We need the pinion that drives a planting robot's seed tube up and down through a toothed rack. One a year.

It goes on a gearmotor's shaft: 8 mm in diameter, 15 mm long, with a flat 3 mm from the axis that begins 2 mm from the motor's mounting face. Measure from that face. The rack is module 1 with 20 degree flanks, 10 mm wide, centred 13 mm out, and its pitch line passes 12 mm from the shaft's axis. The motor's supporting wall fills the first 7.5 mm, with an 18 mm hole round the shaft. A key for a locking screw can reach in from above, 4.3 mm out.

The rack takes 110 N lasting and 165 N for up to a second, at 68 rpm, in both directions. Soil dust reaches the teeth and nobody will grease them.

A 12 mm pitch radius at module 1 means 24 teeth. They are 10 mm wide, matching the rack, and start 8 mm from the motor's face, half a millimetre clear of the wall.

Ungreased teeth in soil dust must not rust, so the pinion is stainless 303, which also turns and hobs well. At 165 N the tooth root sees about 165 / (10 x 1 x 0.34) = 49 MPa. The teeth are thinned by 0.15 mm for backlash.

The teeth can't carry a locking screw, so a 16 mm hub runs back through the wall's hole with 1 mm all round, and ends 0.5 mm from the motor. An M4 set screw in it stands 4.3 mm from the motor's face, where the key reaches it and the shaft has its flat.

The 8 mm bore is reamed and chamfered at both ends. Blank, hub and bore are turned first, then the teeth are hobbed.

The model, in FreeCAD:

```python
"""Lift pinion. The teeth's middle is at z = 0; the motor's end is +z."""

import math
import FreeCAD as App
import Part
from FreeCAD import Vector

CHAMFER = 0.5
MODULE, PINION_TEETH, BACKLASH = 1, 24, 0.15
RACK_W = 10
PINION_R = MODULE * PINION_TEETH / 2
PINION_HUB_D = 16
PINION_HUB_END = 12.5
PINION_SCREW = 8.7
PINION_SCREW_D = 4
LIFT_SHAFT_D = 8
X = Vector(1, 0, 0)
SIDES = (-1, 1)


def polar(radius, degrees):
    return Vector(radius * math.cos(math.radians(degrees)), radius * math.sin(math.radians(degrees)), 0)


def turned(*points):
    """A section of (radius, z) points, revolved about z."""
    corners = [Vector(r, 0, z) for r, z in points]
    section = Part.Face(Part.makePolygon(corners + corners[:1]))
    return section.revolve(Vector(0, 0, 0), Vector(0, 0, 1), 360)


TOOTH_PITCH, FLANK = math.pi * MODULE, math.tan(math.radians(20))

base, root, tip = PINION_R * math.cos(math.atan(FLANK)), PINION_R - 1.25 * MODULE, PINION_R + MODULE
hub, bore, near = PINION_HUB_D / 2, LIFT_SHAFT_D / 2, -RACK_W / 2


def half_tooth(r):
    roll = math.acos(min(base / r, 1))
    return math.degrees((TOOTH_PITCH / 4 - BACKLASH / 2) / PINION_R + FLANK - math.atan(FLANK) - math.tan(roll) + roll)


edges = []
for k in range(PINION_TEETH):
    mid, step = k * 360 / PINION_TEETH, 360 / PINION_TEETH
    for s in SIDES:
        edges.append(Part.LineSegment(polar(root, mid + s * half_tooth(base)), polar(base, mid + s * half_tooth(base))).toShape())
        edges.append(Part.Arc(*[polar(r, mid + s * half_tooth(r)) for r in (base, PINION_R, tip)]).toShape())
    edges.append(Part.Arc(*[polar(tip, mid + s * half_tooth(tip)) for s in (-1, 0, 1)]).toShape())
    edges.append(Part.Arc(*[polar(root, mid + a) for a in (half_tooth(base), step / 2, step - half_tooth(base))]).toShape())

pinion = Part.Face(Part.Wire(Part.sortEdges(edges)[0])).extrude(Vector(0, 0, RACK_W))
pinion.translate(Vector(0, 0, near))
pinion = pinion.fuse(turned((0, 0), (hub, 0), (hub, PINION_HUB_END - CHAMFER), (hub - CHAMFER, PINION_HUB_END), (0, PINION_HUB_END)))
pinion = pinion.cut(turned((0, near), (bore + CHAMFER, near), (bore, near + CHAMFER), (bore, PINION_HUB_END - CHAMFER),
                           (bore + CHAMFER, PINION_HUB_END), (0, PINION_HUB_END)))
pinion = pinion.cut(Part.makeCylinder(PINION_SCREW_D / 2, PINION_HUB_D, Vector(0, 0, PINION_SCREW), X))

result = pinion
Part.show(result)
```
